Design the soft sweeping surface of a robot vacuum's main roller. It grips a plastic core 17 mm across and 154 mm long, which has three straight keyways 3 mm wide and 1 mm deep, 120° apart, and it also has to hold three bought bristle strips, glued in, with a backing 1.5 mm thick. The roller's axis runs 19 mm above the floor in a tunnel of 20.6 mm radius at 1,350 rpm, and the suction mouth is 52 mm wide at the middle of its length. It meets hard floors, rugs, grit and hair, and 60,000 are fitted a year.

Blades that flick dirt off a hard floor must each bend over a thousand times a minute, so the piece is natural rubber. It is press-moulded round a mandrel as one sleeve, which leaves no separate blades to fix.

The bore is 0.15 mm smaller in radius than the core, so the sleeve grips by its stretch, and three ribs in the keyways carry the torque. Its wall is about 2.1 mm.

Three blades, 1.5 mm thick, reach a radius of 19.2 mm as moulded, and the stretch over the core pushes them out to 19.3 mm. That is 0.3 mm more than the axis is high, so they just wipe the floor, and it leaves 1.3 mm in the tunnel. Between them, pairs of lips form grooves 1.5 mm wide for the bristles.

Each row is a V whose ends lead by 60°, which moves dirt toward the mouth. The six rows stand 60° apart, so as one leaves the floor at the middle the next arrives at the ends, and the drag stays even.

The core takes the sleeve either way round, but turned end for end its ends trail and push dirt away from the mouth. So an arrow near the middle, 5 mm long and raised 0.3 mm between a blade and a lip, points in the direction of turning. Where it faces the floor, it must point to the robot's back.

The part in build123d (millimetres):

```python
"""Roller blade. A sleeve with three blades, and between them three grooves for the bristles."""

from build123d import *

DRAFT = 0.6
CORE_R = 8.5
CORE_HALF = 77
SLEEVE_R = 10.5
SLEEVE_STRETCH = 0.15
BLADE_T, TWIST, GROOVE_R = 1.5, 60, 12.5  # each row is a V whose ends lead, so that it carries dirt to the middle
BRISTLE_ROWS = (0, 120, 240)
BLADE_R = 19.2
CUT = Mode.SUBTRACT


def box(x0, x1, y0, y1, r=0):
    with BuildSketch() as s, Locations(((x0 + x1) / 2, (y0 + y1) / 2)):
        RectangleRounded(abs(x1 - x0), abs(y1 - y0), r) if r else Rectangle(abs(x1 - x0), abs(y1 - y0))
    return s.sketch


def disc(d, *places):
    with BuildSketch() as s, Locations(*(places or [(0, 0)])):
        Circle(d / 2)
    return s.sketch


def prism(outline, start, end, draft=DRAFT, on=Plane.XY):
    """An outline drawn from start to end, narrowing by the draft on its way."""
    solids = []
    for face in outline.faces():
        solid = Solid.extrude(face.moved(Pos(0, 0, start)), (0, 0, end - start))
        if draft:
            walls = [f for f in solid.faces() if abs(f.normal_at().Z) < 0.5]
            solid = solid.draft(walls, Plane((0, 0, start), z_dir=(0, 0, end - start)), draft)
        solids.append(solid.moved(on.location))
    return Part(solids)


def pad(outline, start, end, draft=DRAFT, on=Plane.XY, mode=Mode.ADD):
    add(prism(outline, start, end, draft, on), mode=mode)


def pocket(outline, mouth, floor, draft=DRAFT, on=Plane.XY):
    pad(outline, mouth, floor, draft, on, CUT)


def core_section(r=CORE_R):
    """Three keyways for the sleeve."""
    return disc(2 * r) - [Rot(0, 0, a) * box(CORE_R - 1, CORE_R + 1, -1.5, 1.5) for a in range(30, 360, 120)]


def chevron(section):
    """A section swept from the roller's middle to both its ends, where it is ahead by the twist."""
    half = Solid.extrude_linear_with_rotation(section.face(), (0, 0, 0), (0, 0, CORE_HALF), -TWIST)
    return [half, half.mirror(Plane.XY)]


lips = disc(2 * GROOVE_R) & (box(0, 20, -BLADE_T / 2 - 1.3, BLADE_T / 2 + 1.3) - box(0, 20, -BLADE_T / 2, BLADE_T / 2))
rows = [Rot(0, 0, a + turn) * row for a in BRISTLE_ROWS for turn, row in ((0, lips), (60, box(0, BLADE_R, -BLADE_T / 2, BLADE_T / 2)))]
arrow = Polygon((-2.5, 5), (0, 3.5), (0, 4.5), (2.5, 4.5), (2.5, 5.5), (0, 5.5), (0, 6.5), align=None)  # points the way the roller turns, as the rows' ends do
with BuildPart() as p:
    add(chevron(disc(2 * SLEEVE_R) + rows))
    add(Rot(0, 0, 30) * prism(arrow, SLEEVE_R - 1, SLEEVE_R + 1, 0, Plane.YZ) & prism(disc(2 * SLEEVE_R + 0.6), 0, 10, 0))  # raised 0.3 between a lip and a blade
    pocket(core_section(CORE_R - SLEEVE_STRETCH), -CORE_HALF, CORE_HALF, 0)

result = p.part
```
